Everything on a harvester head hangs from a short welded boom tip. This part joins the tip to the excavator's adapter plate. Heights are measured from the axis of the pin on which the head swings.

- Adapter: six M16 bolts, 86 mm to each side of the middle, at heights of 28, 115 and 202 mm.
- The tip ends in two upright cheeks, 15 mm thick and 100 mm apart inside, from 30 to 198 mm high.
- Head and tree weigh 1,765 kg together, and hang 420 mm in front of the adapter when the boom lies level.
- The bolts must be reachable with a spanner beside the cheeks.
- 60 a year.

The weight makes 1,765 x 9.81 x 0.42 = 7.3 kNm, which tries to pull the upper bolts out. Taken about the plate's lower edge, each of the top two carries about 14 kN, well within an M16.

Between bolt and cheek the plate bends. The lever is 86 - 65 = 21 mm, and about 60 mm of width takes part: 14,000 x 21 x 6 / (60 x 15²) = 131 MPa in 15 mm plate. S355 leaves more than twice that for jolts, and welds to the cheeks.

The plate is 210 x 220 mm, from 5 to 225 mm high. That leaves 19 mm outside the bolts' centres at the sides and 23 mm above and below, and lets the weld run right round the cheeks' ends. It is laser-cut with its six 17.5 mm holes, and the corners are rounded by 15 mm.

The part in build123d (millimetres):

```python
"""Boom flange."""

import math
from build123d import *

PLATE = 15
CLEAR = {3: 3.4, 4: 4.5, 5: 5.5, 6: 6.6, 8: 9, 10: 11, 12: 13.5, 16: 17.5, 20: 22}  # ISO 273, medium


class Outline(BaseSketchObject):
    """A closed outline through corners (x, y), or (x, y, radius) where they are rounded."""

    def __init__(self, corners, mode=Mode.ADD):
        spots, edges = [], []
        for before, here, after in zip([corners[-1], *corners], corners, [*corners[1:], corners[0]]):
            p, radius = Vector(here[:2]), here[2] if len(here) > 2 else 0
            a, b = (Vector(before[:2]) - p).normalized(), (Vector(after[:2]) - p).normalized()
            half = math.radians(a.get_angle(b)) / 2
            back = radius / math.tan(half)
            spots.append((p + a * back, p + (a + b).normalized() * radius * (1 / math.sin(half) - 1), p + b * back) if radius else (p,))
        for here, after in zip(spots, [*spots[1:], spots[0]]):
            edges += [Edge.make_three_point_arc(*here)] if len(here) > 1 else []
            edges += [Edge.make_line(here[-1], after[0])] if (here[-1] - after[0]).length > 1e-5 else []
        face = Face(Wire(edges))
        super().__init__(face if face.normal_at().Z > 0 else -face, mode=mode)


class Holes(BaseSketchObject):
    def __init__(self, d, *centres):
        super().__init__(Compound([Face(Wire.make_circle(d / 2, Plane((*c[:2], 0)))) for c in centres]), mode=Mode.SUBTRACT)


class Window(Outline):
    def __init__(self, x0, y0, x1, y1, radius=0, mode=Mode.SUBTRACT):
        super().__init__([(x0, y0, radius), (x1, y0, radius), (x1, y1, radius), (x0, y1, radius)], mode=mode)


with BuildPart() as part:
    with BuildSketch():
        Window(-105, 5, 105, 225, 15, Mode.ADD)
        Holes(CLEAR[16], *((x, y) for x in (-86, 86) for y in (28, 115, 202)))
    extrude(amount=PLATE)

result = part.part
```
